- Carries the boom and two lift struts of a toy loader on a toy tractor; clips on and off by hand.
- Datum: tractor centreline at socket level, under the boom's pivot. Millimetres; both sides alike.
- Sockets: 12 to 52 ahead. Inner wall 23.5 out, with a groove 2 deep, from 21 ahead out through the socket's front end, 3.3 to 12.8 up, for a rail that slides in from the front. At the rear, a wall 25.9 out with a 3 mm hole, 16.5 ahead and 5.7 up; here the inner wall leaves room for a lug to spring in by 0.8 at the hole and 1.6 at its rear end.
- Bonnet between: 42 wide, 70 high.
- Boom pivot: 77 up. Each root is two springy plates, 26.2 to 37.2 out overall, with 4.25 mm studs reaching 24.3 and 39.25 out. Its heel stops 5.7 ahead of the pivot, its tail 2.6 ahead, both 7 to 13 below it.
- Strut eyes: 10.5 ahead, 57 up, 31.5 out; 3.6 thick, 4 mm hole. An entry groove leaves 1.1 of thickness at the rim, 1.9 at the hole. Each pushes back with 12 N.
- Sand and water; 100,000 a year.

The mount has to straddle the bonnet, so I make it two legs joined by a bridge above, in one ABS injection moulding. The mould parts front and back. Each leg is therefore open behind, and the bridge is cored from behind to a 2 mm front. Slides form the pivot holes and the pips, and cores from below hollow the feet.

A rail on each foot slides back into the groove, and its upturned rear end fills the height. Behind it a springy lug carries a 0.8 mm pip for the 3 mm hole.

Each head has two cheeks with 4.5 mm holes. Ramps 1.1 mm deep at their tops squeeze the boom's studs toward each other as it is pressed down. The web between the cheeks is 3.1 mm thick, so its two faces are the boom's stops.

Below, two lugs carry 3.75 mm studs that face each other 1.3 mm apart. The strut's eye spreads them by 0.3 mm a side as it snaps in, so the inner lug is only 1.55 mm thick.

CAD program (CadQuery, mm):

```python
"""Mount."""

from math import atan2, cos, degrees, radians, sin, tan
import cadquery as cq


def polar(r, angle, at=(0, 0)):
    return at[0] + r * cos(radians(angle)), at[1] + r * sin(radians(angle))


def plus(a, b):
    return a[0] + b[0], a[1] + b[1]


def bearing(a, b):
    return degrees(atan2(b[1] - a[1], b[0] - a[0]))


WALL, DRAFT, PLAY = 2, 0.6, 0.25
BORE = 4
HUB_BORE = 4.5
STUD = BORE - PLAY
BARREL_GAP = 0.65
BOOM_AT = (0, 77)
BARREL_AT = (-10.5, 57)
LEG_IN, LEG_OUT, LEG_STEP, LEG_SLOT = 23.5, 32.5, 31.3, (25.9, 28.7)
HEAD_R, HEAD_IN, HEAD_CHEEK, HEAD_WEB, LUGS = 6.2, 22.6, (37.45, 39.45), (-5.7, -2.6, 49.5, 69), ((27.9, 29.45), (33.55, 35.7))
HEAD_LEAD = (1.1, 3.6)  # ramp inside the top of each cheek for the boom's stud: depth and height
HEAD_DECK = [(-4, 60.6), (6.5, 60.8), (6.5, 62.8), (-4, 63)]  # ties the cheeks together behind the web
SHELF_END, SHELF_SLOPE = (0, 49.5), 15
SHELF_ROOT, SHELF_TOP = polar(-36, SHELF_SLOPE, SHELF_END), [(0, 51.1), (HEAD_WEB[1], 51.2)]
HEEL, SHIN, TOE, BROW = (-31, 0), (-36.6, 1), (-39.2, 3), (-37.3, 42.3)
LEG_BACK = [(-22.5, 34, 10), (-11, 43.5), SHELF_END]
LEG_PLATE = [(-51.5, 7.5, 3), (-49.5, 3.2, 2), (-36.6, 1.8), (-12, 2.3, 2.5), (-12, 8, 2.5), (-20.5, 8.6), (-20.5, 13), (-22.5, 13.5),
             *LEG_BACK, (0, 70), (-5, 70), (-9, 62, 8), (-14, 59), (-37.2, 42.3), (-38, 21.5), (-41, 21, 1)]
LEG_WALL = [SHIN, HEEL, (-29.5, 6), (-26, 41, 5), polar(-13, SHELF_SLOPE, SHELF_END), SHELF_ROOT]
LUG = [(-15, 46.5), (HEAD_WEB[1], 49.5), (HEAD_WEB[1], 64), (-15, 62.5, 7)]
INNER_LUG = [(-16, 46.5), (-3.5, 50), (-3.5, 51), polar(3.4, 25, BARREL_AT), polar(3.4, 170, BARREL_AT)]  # springy
FOOT_NOSE = [(-51.3, 7.5, 3), (-49.3, 2.9, 2), SHIN, polar(11, bearing(SHIN, SHELF_ROOT), SHIN), (-49.7, 11.2, 2)]
FOOT_RAIL, RAIL_MOULD = [(-46, 3.9), (-21, 3.3), (-21, 12.8), (-23.5, 12.8), (-23.5, 6), (-46, 5.7)], [(-22, 0), (-22, 14)]
FOOT_WINDOW, FOOT_SLOT = (-47.3, -43.7, 10.3), (-40.6, -31.7, 7.6)  # from, to, top; cored from below, behind the rail
PIP_AT, PIP_D, PIP_H = (-16.5, 5.7), 3, 0.8
BRIDGE, BRIDGE_DEPTH = [(15.3, 86.3), (24.5, 79.5), (24.5, 64), (22.3, 64), (21.2, 74), (13, 79.8)], 9.6  # (y, z)
BRIDGE_GROOVE = [(14.6, 84.4), (21.8, 79.1), (21.8, 75.9), (13.6, 81.7)]
MOUNT_MOULD = [plus(HEEL, (0, -2)), HEEL, SHIN, SHELF_ROOT, SHELF_END, (-4.5, 50.5), (-4.5, 69), (0, 71), (0, 90)]
ARM_Y = 31.5
ROOT_STUDS = (24.3, 39.25)
TANG_T = 3.6


def outline(*corners, rounds=()):
    """A sketch through the corners, joined with circles (centre, diameter)."""
    shape = cq.Sketch()
    if corners:
        points = [c[:2] for c in corners]
        shape = shape.polygon([*points, points[0]])
    for x, z, r in (c for c in corners if len(c) == 3):
        shape = shape.vertices(cq.selectors.NearestToPointSelector((x, z, 0))).fillet(r).reset()
    for centre, d in rounds:
        shape = shape.push([centre]).circle(d / 2).reset()
    if corners and rounds:
        shape = shape.clean()
    return shape


def disc(centre, d):
    return outline(rounds=[(centre, d)])


def box(x0, x1, y0, y1):
    return [(x0, y0), (x1, y0), (x1, y1), (x0, y1)]


def pad(shape, y0, y1):
    """A side-view sketch extruded on the near side from y0 to y1."""
    return cq.Workplane("XZ", origin=(0, -y0, 0)).placeSketch(shape).extrude(y1 - y0)


def drafted(y0, y1, mould):
    """The room between y0 and y1, whose faces lean together by the draft on both sides of the parting line."""
    reach = min(40 * (y1 - y0), 90)
    lean = reach * tan(radians(DRAFT))
    section = [(0, -y0), (reach, -y0 - lean), (reach, lean - y1), (0, -y1), (-reach, lean - y1), (-reach, -y0 - lean)]
    room = cq.Workplane()
    for (xa, za), (xb, zb) in zip(mould, mould[1:]):
        wire = cq.Wire.makePolygon([cq.Vector(xa + x, y, za) for x, y in section], close=True)
        room = room.union(cq.Solid.extrudeLinear(cq.Face.makeFromWires(wire), cq.Vector(xb - xa, 0, zb - za)))
    return room


def wall(shape, y0, y1, mould, flat=False):
    """A pad with draft on its faces; flat leaves the outer face, which a slide forms, without."""
    plate = pad(shape, y0 - 1, y1 if flat else y1 + 1)
    return plate.intersect(drafted(y0, y1 + 5 if flat else y1, mould))


def grown(corners, d):
    """The corners, listed counter-clockwise, of the outline that lies d further out."""
    moved = []
    for a, b, c in zip(corners[-1:] + corners[:-1], corners, corners[1:] + corners[:1]):
        p, q = bearing(a, b), bearing(b, c)
        moved.append((*polar(d / cos(radians((q - p) / 2)), (p + q) / 2 - 90, b), *(r + d for r in b[2:])))
    return moved


def tapered(plane, corners, depth, taper=1):
    """A block from the workplane to depth, which narrows by the taper."""
    end = grown(corners, -abs(depth) * tan(radians(taper)))
    return plane.placeSketch(outline(*corners), outline(*end).moved(cq.Location(cq.Vector(0, 0, depth)))).loft(ruled=True)


def pocket(corners, floor, rim, z=0):
    """A cored recess in plan view, from its floor out to rim, with 1 degree of draft; the corners give its size at z."""
    way = 1 if rim > floor else -1
    plane = cq.Workplane("XY", origin=(0, 0, z + floor))
    return tapered(plane, grown(corners, way * floor * tan(radians(1))), rim - floor, taper=-1)


def sloped(part, low, slope, side=1):
    """The part less a ramp on its outer (side 1) or inner face, which is lowest at the point (x, z, y) at the top."""
    x, z, y = low
    ramp = cq.Workplane(cq.Plane((x, -y, z), (1, 0, 0), (0, -side, slope))).rect(200, 200).extrude(50)
    return part.cut(ramp)


def stud_pair(section, gap, reach):
    """The two studs that face each other in an eye of the lift strut."""
    return [pad(section, ARM_Y + way * gap, ARM_Y + way * reach) for way in (-1, 1)]


def head():
    return outline(polar(-5.7, SHELF_SLOPE, SHELF_END), SHELF_END, (8.5, 53), polar(HEAD_R, 0, BOOM_AT), polar(HEAD_R, 180, BOOM_AT),
                   rounds=[(BOOM_AT, 2 * HEAD_R)])


def lug_recess():
    y0 = LUGS[1][1] - 0.5
    return cq.Workplane("XZ", origin=(0, -y0, 0)).center(*plus(BARREL_AT, (-0.5, -2))).slot2D(9, 3.6, 90).extrude(70 - y0)


def axle_core():
    """The steel that reaches through the web, to form the back of the inner lug and of the barrel's studs."""
    x, (low, high) = BARREL_AT[0], (SHELF_TOP[1][1] + 0.1, HEAD_DECK[0][1] - 0.1)
    window = outline((x, low + 0.1), (0, low - 0.05), (0, high + 0.05), (x, high - 0.05))
    return pad(window, LUGS[0][0] - 1, LUGS[1][0] + 0.3)


def pivot_hole():
    return pad(disc(BOOM_AT, HUB_BORE), ROOT_STUDS[0] - 0.6, HEAD_CHEEK[1])


def foot_cores():
    nose = pocket([(-48.5, -26.3, 0.6), (-48.5, -30.1, 2.5), (-40, -30.1, 0.6), (-40, -26.3)], 1, -40, z=11.5)
    (x0, x1, top), (s0, s1, slot_top) = FOOT_WINDOW, FOOT_SLOT
    slot = pocket(box(s0, s1, -30.2, 0.1 - LEG_IN), 0, -35, z=slot_top).faces(">Z").edges("|Y").fillet(1)
    return [nose, pocket(box(x0, x1, -26.8, 0.1 - LEG_IN), 0, -35, z=top), slot]


def make_mount():
    # Front wall of the leg, and the shelf above it, which flares out to the head
    mount = wall(outline(TOE, SHIN, SHELF_ROOT, SHELF_END, *SHELF_TOP, BROW), LEG_IN, LEG_OUT, MOUNT_MOULD)
    mount = mount.edges(cq.selectors.NearestToPointSelector((BROW[0] - 1, -LEG_OUT, BROW[1] / 2))).fillet(2.4)
    flare = (
        cq.Workplane("XY")
        .polyline([(-31, -LEG_STEP), (-5, 0.4 - HEAD_CHEEK[1]), (1, 0.4 - HEAD_CHEEK[1]), (1, -LEG_STEP)])
        .close()
        .extrude(60)
    )
    mount = mount.union(pad(outline(SHELF_ROOT, SHELF_END, *SHELF_TOP, BROW), LEG_SLOT[1], HEAD_CHEEK[1]).intersect(flare))

    # Inner plate with gussets and rear lug, and the stepped outer wall; the leg is open behind
    mount = mount.union(wall(outline(*LEG_PLATE), LEG_IN, LEG_SLOT[0], MOUNT_MOULD))
    mount = mount.union(wall(outline(*LEG_WALL), LEG_SLOT[1], LEG_OUT, MOUNT_MOULD))
    mount = mount.union(wall(outline((-33, 5), (-23, 5.3), *LEG_BACK, SHELF_ROOT), LEG_SLOT[1], LEG_STEP, MOUNT_MOULD))

    # Foot: a hollow nose, a slot over the rail, and the pip on the rear lug
    plan = outline((-51.5, -LEG_IN), (-51.5, -LEG_OUT - 0.2, 5), (0, -LEG_OUT - 0.2), (0, -LEG_IN))
    nose = wall(outline(*FOOT_NOSE), LEG_SLOT[0] - 1, LEG_OUT, MOUNT_MOULD)
    mount = mount.union(nose.intersect(cq.Workplane("XY").placeSketch(plan).extrude(20)))
    mount = mount.union(wall(outline(*FOOT_RAIL), LEG_IN - WALL, LEG_IN + 1.4, RAIL_MOULD))
    for core in foot_cores():
        mount = mount.cut(core)
    pip_h = PIP_H + 0.1
    pip = cq.Solid.makeCone(PIP_D / 2, PIP_D / 2 - pip_h, pip_h,
                            cq.Vector(PIP_AT[0], 0.3 - LEG_SLOT[0], PIP_AT[1]), cq.Vector(0, -1, 0))
    mount = mount.union(pip)

    # Head: two cheeks, a web and a deck for the boom, two lugs with studs for the barrel
    crown, (lead, rise) = polar(HEAD_R, 90, BOOM_AT), HEAD_LEAD
    mount = mount.union(sloped(wall(head(), HEAD_IN, LEG_SLOT[0], MOUNT_MOULD), (*crown, LEG_SLOT[0] - lead), lead / rise))
    mount = mount.union(sloped(wall(head(), *HEAD_CHEEK, MOUNT_MOULD, flat=True), (*crown, HEAD_CHEEK[0] + lead), lead / rise, -1))
    mount = mount.union(pad(outline(*box(*HEAD_WEB)), LEG_SLOT[0] - 1, HEAD_CHEEK[0] + 1).cut(axle_core()))
    mount = mount.union(pad(outline(*HEAD_DECK), LEG_SLOT[0] - 1, HEAD_CHEEK[0] + 1))
    mount = mount.union(wall(outline(*INNER_LUG, rounds=[(BARREL_AT, 6.8)]), *LUGS[0], MOUNT_MOULD))
    mount = mount.union(wall(outline(*LUG), *LUGS[1], MOUNT_MOULD))
    for stud in stud_pair(disc(BARREL_AT, STUD), BARREL_GAP, TANG_T / 2 + 1):
        mount = mount.union(stud)
    mount = mount.cut(lug_recess())
    mount = mount.mirror("XZ", union=True)

    # Bridge, cored from behind
    arch = BRIDGE[::-1] + [(-y, z) for y, z in BRIDGE]
    for way in (-1, 1):
        mount = mount.union(tapered(cq.Workplane("YZ"), arch, way * BRIDGE_DEPTH / 2))
    groove = BRIDGE_GROOVE[::-1] + [(-y, z) for y, z in BRIDGE_GROOVE]
    mount = mount.cut(tapered(cq.Workplane("YZ", origin=(BRIDGE_DEPTH / 2, 0, 0)), groove, WALL - BRIDGE_DEPTH))
    return mount.cut(pivot_hole()).cut(pivot_hole().mirror("XZ"))


result = make_mount()
```
